We need a cover for an unused opening in the rear wall of a mains-powered lab shaker. Mains wiring lies behind it, so it must not feed a flame and must not be removable from outside.

Take the opening's centre as datum. The wall is 2 mm thick where its two parts meet and thickens to 2.3 mm at the opening's lower edge. Its lower part belongs to the base, where the opening is 31.7 mm wide and ends 7.35 mm below the datum. From 4.5 mm above the datum the wall belongs to the lid, which is fitted later; there the opening is 32.3 mm wide and ends 7.65 mm above. Corners have a 2 mm radius.

Inside, ribs of the base leave a slot behind the wall that narrows from 1.75 mm at the top to about 1.4 mm at the bottom. It ends on ledges 9.75 mm below the datum. The cover is dropped in from above before the lid closes. 3,000 a year.

The cover has to fill an opening, stay put without screws and resist flame. I mould it in ABS V0 as one stepped plate.

The front step, 31.5 x 14.5 mm, fills the opening with 0.1 mm a side in the base. It is 1.5 mm deep, so with the flange against the wall it stays at least 0.5 mm behind the outer face. The flange behind it is 36.5 x 19.5 mm. It laps the wall by about 2 mm or more all round, which covers the wider gap in the lid and stops the cover from being pulled out.

The flange is 1.5 mm thick. It drops freely into the top of the slot and bites near the bottom, where only 1.4 mm is left, so it does not rattle. Its lower edge then stands on the ledges and lines the step up with the opening. Both steps have 2° draft and 2 mm corners, and the part leaves a plain two-part mould.

CAD program (FreeCAD, mm):

```python
"""Blank panel, drawn lying flat: the origin is the opening's centre, level with the flange's front face; y points up and z out of the shaker."""

import math

import FreeCAD as App
import Part
from FreeCAD import Vector

BLANK = (31.5, 14.5)
BLANK_T = 1.5
BLANK_LAP = 2.5


def rounded_rectangle(x, y, z, size, r):
    """A wire around a rectangle with round corners, centred on x, y."""
    dx, dy = size[0] / 2 - r, size[1] / 2 - r
    corners = [(dx, dy), (-dx, dy), (-dx, -dy), (dx, -dy)]
    arcs = []
    for i, (cx, cy) in enumerate(corners):
        circle = Part.Circle(Vector(x + cx, y + cy, z), Vector(0, 0, 1), r)
        arcs.append(Part.ArcOfCircle(circle, i * math.pi / 2, (i + 1) * math.pi / 2))
    edges = []
    for i, arc in enumerate(arcs):
        following = arcs[(i + 1) % 4]
        edges.append(arc.toShape())
        edges.append(Part.LineSegment(arc.EndPoint, following.StartPoint).toShape())
    return Part.Wire(edges)


def pad(x, y, z, size, height, draft, r):
    """A drafted block that stands on z, or hangs from it if its height is negative."""
    inset = abs(height) * math.tan(math.radians(draft))
    base = rounded_rectangle(x, y, z, size, r)
    end = rounded_rectangle(x, y, z + height, [v - 2 * inset for v in size], r - inset)
    return Part.makeLoft([base, end], True, True)


flange = pad(0, 0, 0, [v + 2 * BLANK_LAP for v in BLANK], -BLANK_T, 2, r=2)
blank = flange.fuse(pad(0, 0, 0, BLANK, BLANK_T, 2, r=2)).removeSplitter()

result = blank
Part.show(result)
```
